A toy drone of 48.5 g stands on its four hollow legs, and each leg needs something soft between it and the table. The same piece must stop the motor inside the leg from rattling. Yearly need: 800,000.

All heights are from the table. The leg's floor runs from z = 0.9 to 1.8 mm and has a round hole 3.15 mm across. Above the floor is a recess 4.35 mm across. The motor, 7 mm in diameter, is put in from above after this piece. When it is pressed up against its stop, its lower end is at z = 2.6, but it has 0.15 mm of free travel downward.

At rest each foot carries 0.12 N. In a 1 m fall one of them may land first, with 0.48 J behind it.

One soft button can do both jobs if it reaches right through the leg's floor. I mould it in TPE, which grips a table and presses back when squeezed.

The button is 3 mm across and stands 0.9 mm out of the leg. Its lower edge is rounded by 0.7 mm so that it finds the hole. Inside sits a flange 4.2 mm across. That overlaps the hole by about 0.5 mm all round, so the foot cannot fall out, and the motor above shuts it in without glue.

The flange is 0.9 mm thick where the room under the motor is 0.8 mm. The 0.1 mm of squeeze holds the can up against its stop and takes out the rattle. In a hard landing the motor can come down by only its 0.15 mm of travel, so the flange is never crushed far.

The part in FreeCAD (millimetres):

```python
"""Foot. A soft button that stands out of the leg's floor; the motor sits on its flange and shuts it in."""

import FreeCAD as App
import Part
from FreeCAD import Vector

SEAM = 20  # where the shells part
TOP_WALL = 1.1
RIB = 0.9
ARM_UP = 3.7
POD_ROOF = SEAM + ARM_UP - TOP_WALL
MOTOR_L = 20
MOTOR_BOTTOM = POD_ROOF - MOTOR_L
LEG_BOTTOM = 0.9
FOOT_D = 3
FOOT_FLANGE_D = 4.2
FOOT_SEAT = LEG_BOTTOM + RIB
FOOT_SQUEEZE = 0.1

top = MOTOR_BOTTOM + FOOT_SQUEEZE
button = Part.makeCone(FOOT_D / 2 - 0.05, FOOT_D / 2, FOOT_SEAT)
button = button.makeFillet(0.7, [e for e in button.Edges if e.CenterOfMass.z < 0.01])
flange = Part.makeCone(FOOT_FLANGE_D / 2 - 0.03, FOOT_FLANGE_D / 2, top - FOOT_SEAT, Vector(0, 0, FOOT_SEAT))
foot = button.fuse(flange).removeSplitter()

result = foot
Part.show(result)
```
